- Holds the upright slide of a dispensing robot on the table of its cross slide.
- Datum: middle of the table's top; x along the cross slide, y to the rear, z up.
- Table: 70 mm in x, 54 mm in y; bevels at front and rear leave its top flat to y = ±23.5. M4 threads at (±10, ±14), 7.4 mm deep; a 3 mm pin hole at (0, −14) and a slot at (0, 14), 4 mm deep.
- Upright slide's back plate: rear face at y = −37.5, from x = −47 to 13, top at z = 46. M4 threads at x = −36 and 2, z = 19 and 35; pin hole and slot at x = −8 and −26, z = 27.
- Also carries a flat cable bar on two M3 screws at (10, 0) and (10, 24), lying over the table screw at (10, 14), and a hose clip on two M3 screws at x = −28.6 and −5.4, z = 42, facing the rear.
- Load: 4.5 kg, centred 95 mm ahead of the datum.
- Dry hall; 10 a year.

The two mating faces must be square to each other, since any error tilts the upright slide. I mill an L from one piece of 6061-T6 and anodise it; two plates screwed together would add a joint to that angle.

The foot is 10 mm thick and the upright 12 mm, both 61 mm wide, with a 3 mm radius in the corner. At the front edge of the table's flat top the load bends the foot with 4.5 × 9.81 × 71.5 = 3,160 N mm. Over 61 × 10² / 6 = 1,017 mm³ that is 3.1 MPa, so strength is ample. Even if all of that moment bent the 11.5 mm of foot between the upright and the front screws, the slide would tilt by 3,160 × 11.5 / (69,000 × 5,083) = 0.0001 rad, or 0.01 mm in 100 mm, so stiffness is ample too.

The table screws sit in 4.3 mm counterbores, so the cable bar lies flat over the one beneath it. The upright has plain 4.5 mm holes, because the back plate holds the threads. Four reamed seats take 3 mm dowels, two under the foot and two in the front face. The upright is 48 mm high, which leaves room for the hose clip's threads at 42 mm.

The part in CadQuery (millimetres):

```python
"""Column bracket."""

import cadquery as cq

PITCH = {2.5: 0.45, 3: 0.5, 4: 0.7, 5: 0.8, 6: 1, 8: 1.25}
TAP_DRILL = {2.5: 2.05, 3: 2.5, 4: 3.3, 5: 4.2, 6: 5, 8: 6.8}
CLEARANCE = {2.5: 2.9, 3: 3.4, 4: 4.5}
COUNTERBORE = {2.5: 5, 3: 6, 4: 7.5}
M4_SINK = 4.3
DOWEL = 3
DOWEL_SEAT = 4.5
DOWEL_GRIP = 0.02
LEAD_IN, EDGE = 0.3, 0.5
DRILL_POINT = 0.18  # length of a 140 degree point, over the drill's diameter
NARROW_WIDTH = 54
HOLE_INSET = 13
TABLE_HOLE_X = 10
PLATE_T = 10
COLUMN_Y = -47.5
COLUMN_X = -17  # the upright slide's centre line
BRACKET_X, BRACKET_REAR, BRACKET_H, BRACKET_WALL, BRACKET_R = (-45, 16), 29, 48, 12, 3
BRACKET_SCREW_X, BRACKET_SCREW_Z, BRACKET_PIN = 19, (19, 35), (9, 27)
CABLE, HOSE = 6, 4
CLIP_SCREW = 4.6
CLIP_WAYS = {"Hose clip": ([HOSE] * 2, 6), "Cable clip": ([HOSE] * 2 + [CABLE] * 2, 1), "Wide cable clip": ([HOSE] * 2 + [CABLE] * 4, 1)}  # its ways, and the webs between them
HOSE_CLIP_Z = 42
BAR_SCREWS = [(10, 0), (10, 24)]


def clip_width(name):
    """Over its ways."""
    ways, web = CLIP_WAYS[name]
    return sum(ways) + web * (len(ways) - 1)


def span(width, middle=0):
    return (middle - width / 2, middle + width / 2)


def spun(outline):
    """The solid that an outline of (radius, z) sweeps about z."""
    return cq.Workplane("XZ").polyline(outline).close().revolve(360, (0, 0), (0, 1)).val()


def tapped(d, depth, through=False):
    """Cutter for a tapped hole, down from z = 0."""
    r = d / 2
    outline = [(0, 0), (r + LEAD_IN, 0), (r, -LEAD_IN), (r, -depth)]
    if through:
        outline.append((0, -depth))
    else:
        drill = TAP_DRILL[d]
        run_on = depth + 1.6 * PITCH[d]
        outline += [(drill / 2, -depth), (drill / 2, -run_on), (0, -run_on - DRILL_POINT * drill)]
    return spun(outline)


def dowel_seat(d=DOWEL - DOWEL_GRIP, depth=DOWEL_SEAT):
    """Cutter for a reamed dowel hole, down from z = 0."""
    r = d / 2
    return spun([
        (0, 0),
        (r + LEAD_IN, 0),
        (r, -LEAD_IN),
        (r, -depth),
        (r - 0.1, -depth),
        (r - 0.1, -depth - 0.6),
        (0, -depth - 0.6 - DRILL_POINT * (d - 0.2)),
    ])


front = COLUMN_Y + PLATE_T
back = front + BRACKET_WALL
hole_y = NARROW_WIDTH / 2 - HOLE_INSET

plate_top = cq.Workplane("XY", origin=(0, 0, PLATE_T))
plate_bottom = cq.Workplane(cq.Plane(origin=(0, 0, 0), xDir=(1, 0, 0), normal=(0, 0, -1)))
wall_front = cq.Workplane("XZ", origin=(0, front, 0))
wall_back = cq.Workplane("ZX", origin=(0, back, 0))  # local x is z, local y is x

bracket = (
    cq.Workplane("YZ", origin=(BRACKET_X[0], 0, 0))
    .polyline([(front, 0), (BRACKET_REAR, 0), (BRACKET_REAR, PLATE_T), (back, PLATE_T), (back, BRACKET_H), (front, BRACKET_H)])
    .close()
    .extrude(BRACKET_X[1] - BRACKET_X[0])
    .edges("|X and (<Y or >Y or >Z)")
    .chamfer(EDGE)
    .edges(cq.selectors.NearestToPointSelector((sum(BRACKET_X) / 2, back, PLATE_T)))
    .fillet(BRACKET_R)
)

# Plate
tap = tapped(3, PLATE_T, through=True)
seat = dowel_seat()
bracket = (
    bracket.copyWorkplane(plate_top)
    .rarray(2 * TABLE_HOLE_X, 2 * hole_y, 2, 2)
    .cboreHole(CLEARANCE[4], COUNTERBORE[4], M4_SINK)
    .copyWorkplane(plate_top)
    .pushPoints(BAR_SCREWS)
    .cutEach(lambda loc: tap.moved(loc), True)
    .copyWorkplane(plate_bottom)
    .pushPoints([(0, -hole_y), (0, hole_y)])
    .cutEach(lambda loc: seat.moved(loc), True)
)

# Wall
clip_tap = tapped(3, 7)
bracket = (
    bracket.copyWorkplane(wall_back)
    .pushPoints([(HOSE_CLIP_Z, x) for x in span(clip_width("Hose clip") + 2 * CLIP_SCREW, COLUMN_X)])
    .cutEach(lambda loc: clip_tap.moved(loc), True)
    .copyWorkplane(wall_front)
    .pushPoints([(x, z) for x in span(2 * BRACKET_SCREW_X, COLUMN_X) for z in BRACKET_SCREW_Z])
    .hole(CLEARANCE[4])
    .copyWorkplane(wall_front)
    .pushPoints([(x, BRACKET_PIN[1]) for x in span(2 * BRACKET_PIN[0], COLUMN_X)])
    .cutEach(lambda loc: seat.moved(loc), True)
)

result = bracket
```
